In the tool linkage of an excavator-type arm, two parallel bars stand 78 mm apart, face to face, and share a 50 mm pin. Each bar has a rounded end of 48 mm radius about the pin, and a bush seat that is bored to 62 mm after welding. Grease leaves the pin midway between the bars and has to reach both bushes rather than run out into the gap. Design the piece that closes this gap round the pin. It carries little load of its own, but grit and water surround it. Forty are wanted yearly.

A plain ring of tube does the job: it bridges the gap, is welded to both bars and becomes a grease chamber round the pin.

Its length is the 78 mm between the bars. The bore is 64 mm, so the tool that later cuts the 62 mm bush seats passes through with 1 mm to spare all round. It also leaves about 7 mm of grease round the pin. The outside is 80 mm. That puts its surface 8 mm inside the bars' rounded ends, a ledge for the fillet weld. The wall of 8 mm is more than grease pressure needs, but it takes the weld without burning through.

S355 matches what it is welded to. The lathe faces both ends square, so they sit tight on the bars, and chamfers the edges by 1 mm.

The model, in build123d:

```python
"""Link tube. It keeps the grease of the lower pin between the link's bushes."""

import math
from build123d import *

END_PLAY = 0.5  # along a pin
EYE_W = 60
EAR_GAP = 200
LINK_IN = EAR_GAP / 2 - 2 * END_PLAY - EYE_W


def polar(r, angle, about=(0, 0)):
    return about[0] + r * math.cos(math.radians(angle)), about[1] + r * math.sin(math.radians(angle))


def heading(a, b):
    return math.degrees(math.atan2(b[1] - a[1], b[0] - a[0]))


def half(*points):
    """Half the section of a turned piece, from (radius, z); a third number chamfers that corner, a negative one rounds it."""
    corners = []
    for before, point, after in zip(points[-1:] + points, points, points[1:] + points[:1]):
        corners += [polar(point[2], heading(point, other), point) for other in (before, after)] if point[2:] > (0,) else [point[:2]]
    with BuildSketch(Plane.XZ) as sketch:
        Polygon(*corners, align=None)
        for r, z, size in (p for p in points if () < p[2:] < (0,)):
            fillet(sketch.vertices().sort_by_distance((r, z))[0], -size)
    return sketch.sketch


def ring(bore, outside, low, high, edge=1):
    return half((bore / 2, low, edge), (outside / 2, low, edge), (outside / 2, high, edge), (bore / 2, high, edge))


with BuildPart() as part:
    revolve(ring(64, 80, -LINK_IN, LINK_IN), Axis.Z)

result = part.part
```
